- Hinge pin of an electric cylinder's rear mount. The cylinder swings on it through about 150 degrees.
- Datum: the mount's mid-plane, square to the pin.
- Fixed lug: 32 mm wide, centred on the datum, with two bronze bushes of 12.70 mm bore, each 15.9 mm long, flush with its sides.
- Clevis ears: from 16.3 to 28.5 mm on each side, bored 12.70 mm.
- Load: 3,600 N across the pin, in either direction, while it swings.
- It must stay in place endways, yet come out with hand tools.
- Nothing may reach more than 45 mm from the datum.
- Dust and splashed water.
- 600 a year.

The load passes from the lug to the two ears, so the pin bends as well as shears. Half the load on an arm of about 14.4 mm gives 1,800 x 14.4 = 26 N m, or 130 MPa in a 12.66 mm pin. Shear is only 14 MPa. C45 carries that easily.

It is turned, then induction hardened between the grooves, because it rubs in bronze. Grinding leaves 0.04 mm of play in the 12.70 mm bores, and zinc plating resists the splashes.

A head on one end would need larger bar, so I cut a groove near each end for a size 10 E-clip. Each groove is 1.3 mm wide for a 1.2 mm clip and starts 28.65 mm from the middle, just outside the ear. Its 10 mm core therefore carries no bending. The pin is 72 mm long, which leaves 6 mm beyond each groove. Chamfers of 0.8 mm lead it through the bushes.

The part in CadQuery (millimetres):

```python
"""Pivot pin."""

import cadquery as cq

FRAME = 57
PIN_D = 12.66
PIN_L = 72
PIN_END = 0.8
E_CLIP_D = 10
PIN_GROOVE_W = 1.3
PIN_GROOVE_Z = FRAME / 2 + 0.15


def groove(z):
    return (
        cq.Workplane("XY", origin=(0, 0, z))
        .circle(PIN_D)
        .circle(E_CLIP_D / 2)
        .extrude(PIN_GROOVE_W)
    )


pin = (
    cq.Workplane("XY")
    .circle(PIN_D / 2)
    .extrude(PIN_L / 2, both=True)
    .faces("<Z or >Z")
    .edges()
    .chamfer(PIN_END)
    .cut(groove(PIN_GROOVE_Z))
    .cut(groove(-PIN_GROOVE_Z - PIN_GROOVE_W))
)

result = pin
```
